Where a robot arm's 92 mm link tube meets a 118 mm joint housing there is a bare step, and eight countersunk M5 screws sit in the tube 11 mm from the housing's face, spaced 45° apart. Midway between two of them a keyway, 4.1 mm wide, runs 8 mm in from the tube's end, with a steel pin in it. At one of the two housings a clamp for a lead sits on the tube, 49 mm from the housing's face. We want that step and those screws covered, so gel and fingers find no ledge.

Technicians must still get at the screws without taking the arm apart, and the painted tube shouldn't be scratched when they do. It carries no load beyond its own weight, but the arm moves all day and it mustn't creep along the tube. Two per arm, 600 a year.

To reach the screws, the cover slides along the tube, so it is a closed ring with a 92.5 mm bore, 0.25 mm clear all round. On the side with the clamp it can slide 25 mm, and the screw heads are free after 17 mm. Acetal slides on paint without marking it and turns cleanly, which suits a plain round shape.

The foot matches the housing at 118 mm and stays straight for 8 mm. From there the outside tapers to 100 mm at 21 mm and ends at 24 mm, with 3.25 mm of wall left. The length covers the screw heads fully, and the slope leaves only that narrow rim for gel to catch on.

A single M4 set screw, 4.5 mm from the foot, keeps it in place. The foot is the thickest part, 12.75 mm, so a long thread fits in the plastic. The set screw can be turned to stand between two of the M5 heads, on plain tube, but not in the gap with the keyway, where it would press on the pin. A plain steel end would mark the paint, and could scratch it as the collar slides. So the screw is an M4 x 12, measured over its nylon tip. It is backed off one turn before the collar is moved, and those 0.7 mm draw the tip clear of the tube. The collar weighs only about 100 g, which such a tip holds.

The model, in CadQuery:

```python
"""Collar."""

import cadquery as cq

LEAD = 0.5  # lead-in chamfer


class LARGE:
    """J1 to J3: size 32 gear with a short cup, 85 x 23 motor."""
    od = 118


class UPPER_TUBE:
    od = 92


COLLAR_OUTLINE = [(UPPER_TUBE.od + 0.5, 0), (LARGE.od, 0), (LARGE.od, 8), (UPPER_TUBE.od + 8, 21), (UPPER_TUBE.od + 7, 24), (UPPER_TUBE.od + 0.5, 24)]  # corners (diameter, z)


def make_collar():
    points = [(d / 2, z) for d, z in COLLAR_OUTLINE]
    section = (
        cq.Sketch()
        .polygon(points + points[:1])
        .vertices(">X and (not <Y)")
        .fillet(2)
        .reset()
        .vertices("<Y or >Y")
        .chamfer(LEAD)
        .reset()
    )
    body = cq.Workplane("XZ").placeSketch(section).revolve(360, (0, 0, 0), (0, 1, 0))
    # M4 x 12 set screw with a nylon tip, backed off before the collar slides
    screw_hole = (
        cq.Workplane("YZ", origin=(-LARGE.od / 2, 0, 4.5))
        .circle(2)
        .extrude((LARGE.od - UPPER_TUBE.od) / 2 + 1)
    )
    return body.cut(screw_hole)


result = make_collar()
```
